- Product: a small servo motor at 3,000 rpm, 100 a year, one shield in each.
- Job: closes the motor's rear, guides the rear bearing and carries the encoder board.
- Datum: the housing's rear face, z = 0, outward positive; mm.
- Housing: 32 bore, 40 outside; four M2 threads on a 36 circle at 45°.
- Bearing 698: 19 outside, z = −2 to 4. It must slide endways, pushed forward with 25 N by a wave washer 1 high as fitted.
- Shaft: 8 diameter. The magnet in its end finishes at z = 9.7.
- Encoder board: 34 diameter, underside at z = 12 to keep the magnet's gap. Chips hang below it within a 20 circle. Two M2 standoff studs hold it, 13.5 from the axis at −30° and 150°, reaching 3.4 past the board.
- The motor runs hot, and the board must not shift.

The bearing, the magnet's gap and the board all refer to one axis and one face, so the shield is turned from 6061 aluminium bar. A plastic shield could creep in the heat and let the board shift.

A 31.92 mm spigot centres it in the housing. The 19 mm bearing seat runs 7 mm deep: 6 for the bearing and 1 for the wave washer. Behind it a 3 mm web with a 10 mm hole clears the shaft.

The back face is at z = 12, so the board lies straight on metal. A recess 20 mm across and 4 mm deep makes room for the chips. The two M2 threads for the standoffs are 6 mm deep.

The four fixing screws partly lie under the board's rim. Their seats are therefore sunk to z = 6, in slots 5 mm wide that open outward. The 2 mm heads end 4 mm below the board.

CAD program (FreeCAD, mm):

```python
"""Wrist end shield. Here z = 0 is the motor's front flange face; the housing's rear face, the brief's datum, is at z = 56."""

import math
import FreeCAD as App
import Part
from FreeCAD import Vector

PITCH = {2: 0.4, 3: 0.5, 4: 0.7, 5: 0.8, 8: 1.25, 10: 1.5}
CLEARANCE = {2: 2.4, 3: 3.4, 4: 4.5, 5: 5.5, 8: 9}
COUNTERBORE = {2: 5, 3: 6.5, 4: 7.5, 5: 9.2, 8: 14}
BEARINGS = {"698": (8, 19, 6), "6000": (10, 26, 8), "6902": (15, 28, 7), "7901": (12, 24, 6)}
LEAD_IN = 0.4
SHIELD_PLAY = 0.08


def polar(radius, angle):
    return radius * math.cos(math.radians(angle)), radius * math.sin(math.radians(angle))


def ring(diameter, count, start=0):
    return [polar(diameter / 2, start + 360 * k / count) for k in range(count)]


WRIST_MOTOR = dict(body=40, length=56, rear="698", wave=1, stator=32,
                   shield=12, shield_screw=2, shield_pcd=36)  # 40 mm servo flange
SHIELD_SPIGOT = 2
SHIELD_SEAT = 6
SHIELD_BACK_THREAD = 6
CHIP_ROOM_D = 20
BOARD_SCREWS = ring(27, 2)
BOARD_TURN = -30


def chamfered(profile):
    """A turned profile of (diameter, z) or (diameter, z, chamfer), as plain (diameter, z) corners."""
    points = []
    for k, (d, z, *size) in enumerate(profile):
        for other in (profile[k - 1], profile[(k + 1) % len(profile)]) if size else ():
            share = size[0] / math.hypot((other[0] - d) / 2, other[1] - z)
            points.append((d + (other[0] - d) * share, z + (other[1] - z) * share))
        points += [] if size else [(d, z)]
    return points


def turn(profile):
    points = [Vector(d / 2, 0, z) for d, z in chamfered(profile)]
    half = Part.Face(Part.makePolygon(points + points[:1]))
    return half.revolve(Vector(0, 0, 0), Vector(0, 0, 1), 360)


def holes(diameter, z0, z1, at):
    return [Part.makeCylinder(diameter / 2, abs(z1 - z0), Vector(x, y, min(z0, z1))) for x, y in at]


def tapped(size, face, end, at):
    """Tapped holes, drilled two pitches past the thread."""
    drill_end = end + math.copysign(2 * PITCH[size], end - face)
    return holes(size, face, end, at) + holes(size - PITCH[size], face, drill_end, at)


def shield_screws(motor):
    return ring(motor["shield_pcd"], 4, 45)


def shield_profile(motor):
    bore, seat, width = BEARINGS[motor["rear"]]
    length, body = motor["length"], motor["body"]
    front, back, spigot = length - SHIELD_SPIGOT, length + motor["shield"], motor["stator"] - SHIELD_PLAY
    floor = front + width + motor["wave"]
    chip_room = [(CHIP_ROOM_D, back), (CHIP_ROOM_D, back - 4), (bore + 2, back - 4)]
    return [(seat, front, LEAD_IN), (spigot, front, LEAD_IN), (spigot, length), (body, length), (body, back, LEAD_IN),
            *chip_room, (bore + 2, floor), (seat, floor)]


def shield_notches(motor, z0, z1):
    """Screw head notches, round at the screw and open through the rim."""
    x = motor["shield_pcd"] / 2
    r = COUNTERBORE[motor["shield_screw"]] / 2
    inner = Part.Arc(Vector(x, r, z0), Vector(x - r, 0, z0), Vector(x, -r, z0)).toShape()
    sides = Part.makePolygon([Vector(x, -r, z0), Vector(1.5 * x, -r, z0), Vector(1.5 * x, r, z0), Vector(x, r, z0)])
    notch = Part.Face(Part.Wire([inner] + sides.Edges)).extrude(Vector(0, 0, z1 - z0))
    return [notch.rotated(Vector(0, 0, 0), Vector(0, 0, 1), 45 + 90 * k) for k in range(4)]


ENCODER_SCREWS = ring(2 * BOARD_SCREWS[0][0], 2, BOARD_TURN)
motor = WRIST_MOTOR
screw = 2
screws = ENCODER_SCREWS

back = motor["length"] + motor["shield"]
shield = turn(shield_profile(motor))
# The seam of the turned faces runs into a notch, which keeps the rim chamfer whole between notches
shield.rotate(Vector(0, 0, 0), Vector(0, 0, 1), 45)

cuts = shield_notches(motor, motor["length"] + SHIELD_SEAT, back)
cuts += holes(CLEARANCE[motor["shield_screw"]], motor["length"], back, shield_screws(motor))
cuts += tapped(screw, back, back - SHIELD_BACK_THREAD, screws)
for tool in cuts:
    shield = shield.cut(tool)

result = shield
Part.show(result)
```
